Two equal gears carry a gearmotor's torque across to the worm shaft beside it, and a fire monitor has two such pairs, which makes 1,600 identical gears a year. Both shafts come through one plate, 48 mm apart; each is 8 mm in diameter with a flat that leaves 7 mm, usable from 1 to 16 mm above the plate, and the cover leaves 26.5 mm of radius round each shaft and 17.5 mm of height. The pair turns at 92 rpm in both directions with 4.5 N·m, and 5.7 N·m when the motor reaches its current limit.

A 1:1 pair at 48 mm centres suits 32 teeth of module 1.5. The tips are 51 mm across and clear the cover by 1 mm.

At the current limit the tooth force is 5.7 / 0.024 = 238 N, light work for a C45 steel rim 8 mm wide. The shaft's flat is the harder place. Torque presses on one half of it, 2.65 mm wide, and reaches about 200 MPa at the edge with a gear 15 mm long, as the bore's chamfers and the set screw's hole take their share of the flat. A gear only as long as its teeth would double that, so a 20 mm hub carries the bore on to 15 mm, the full length of the flat.

The blank is turned and drilled, the D-shaped bore broached, and the teeth hobbed. An M4 set screw in the hub bears on the flat; it only keeps the gear from sliding off.

The model, in build123d:

```python
"""Spur gear. z = 0 is its toothed end, which stands 1 mm above the plate."""

import math
from build123d import *

GEAR_MODULE, GEAR_TEETH, GEAR_W, GEAR_BACKLASH, GEAR_HUB_D, GEAR_L = 1.5, 32, 8, 0.12, 20, 15
GEAR_D = GEAR_MODULE * (GEAR_TEETH + 2)
GEAR_SCREW_Z = 11.5
SHAFT_D = 8
SHAFT_FLAT = 7


def polar(radius, angle):
    return radius * math.cos(math.radians(angle)), radius * math.sin(math.radians(angle))


def broken(profile):
    """A lathe profile of (diameter, z) corners; a third number chamfers that corner."""
    points = []
    for k, (d, z, *edge) in enumerate(profile):
        for d_next, z_next, *_ in (profile[k - 1], profile[k + 1]) if edge else ():
            share = edge[0] / math.hypot((d_next - d) / 2, z_next - z)
            points.append((d + (d_next - d) * share, z + (z_next - z) * share))
        points += [] if edge else [(d, z)]
    return points


def half_section(outside, inside=None):
    """The face that is revolved about z; both profiles run toward +z."""
    inside = inside or [(0, outside[0][1]), (0, outside[-1][1])]
    with BuildSketch(Plane.XZ) as section:
        Polygon(*[(d / 2, z) for d, z in dict.fromkeys(broken(outside) + broken(inside)[::-1])], align=None)
    return section.sketch


def tube_profiles(outer, inner, length, edge=0.5):
    return ([(outer - 2 * edge, 0), (outer, edge), (outer, length - edge), (outer - 2 * edge, length)],
            [(inner + 2 * edge, 0), (inner, edge), (inner, length - edge), (inner + 2 * edge, length)])


def gear_outline(teeth, module, backlash, helix=0, shift=0, spare=0):
    """Involute teeth, one of them on +x; shift moves the cutter outward, and spare lengthens the tips."""
    lean = math.cos(math.radians(helix))
    pitch, pressure = teeth * module / lean / 2, math.atan(math.tan(math.radians(20)) / lean)
    base, tip, root = pitch * math.cos(pressure), pitch + module + shift + spare, pitch - 1.25 * module + shift

    def half(r):
        roll = math.acos(min(base / r, 1))
        return math.degrees(math.pi / 2 / teeth + (shift * math.tan(pressure) - backlash / 2) / pitch + math.tan(pressure) - pressure - math.tan(roll) + roll)

    radii = [root, (max(base, root) + pitch) / 2, tip]
    with BuildSketch() as outline:
        with BuildLine():
            for k in range(teeth):
                at, step = 360 * k / teeth, 360 / teeth
                ThreePointArc(*[polar(r, at - half(r)) for r in radii])
                ThreePointArc(*[polar(tip, at + side * half(tip)) for side in (-1, 0, 1)])
                ThreePointArc(*[polar(r, at + half(r)) for r in radii[::-1]])
                ThreePointArc(polar(root, at + half(root)), polar(root, at + step / 2), polar(root, at + step - half(root)))
        make_face()
    return outline.sketch


GEAR_OUT = [(GEAR_D, 0), (GEAR_D, GEAR_W), (GEAR_HUB_D, GEAR_W), (GEAR_HUB_D, GEAR_L - 0.5), (GEAR_HUB_D - 1, GEAR_L)]
GEAR_IN = tube_profiles(GEAR_D, 2 * SHAFT_FLAT - SHAFT_D, GEAR_L, 1.5)[1]  # as drilled, before the broach


def gear_bore():
    """The shaft's flat carries the torque; the set screw only keeps the gear on."""
    with BuildSketch() as bore:
        Circle(SHAFT_D / 2 + 0.02)
        with Locations((SHAFT_FLAT - SHAFT_D / 2 + 0.03, 0)):
            Rectangle(SHAFT_D, SHAFT_D, align=(Align.MIN, Align.CENTER), mode=Mode.SUBTRACT)
    return bore.sketch


with BuildPart() as gear:
    extrude(gear_outline(GEAR_TEETH, GEAR_MODULE, GEAR_BACKLASH), GEAR_L)
    revolve(half_section([(GEAR_D + 2, 0), (GEAR_D + 2, GEAR_W), *GEAR_OUT[2:]], GEAR_IN), Axis.Z, mode=Mode.INTERSECT)
    extrude(gear_bore(), GEAR_L, mode=Mode.SUBTRACT)
    with BuildSketch(Plane.YZ):  # M4 set screw
        with Locations((0, GEAR_SCREW_Z)):
            Circle(2)
    extrude(amount=GEAR_HUB_D, mode=Mode.SUBTRACT)

result = gear.part
```
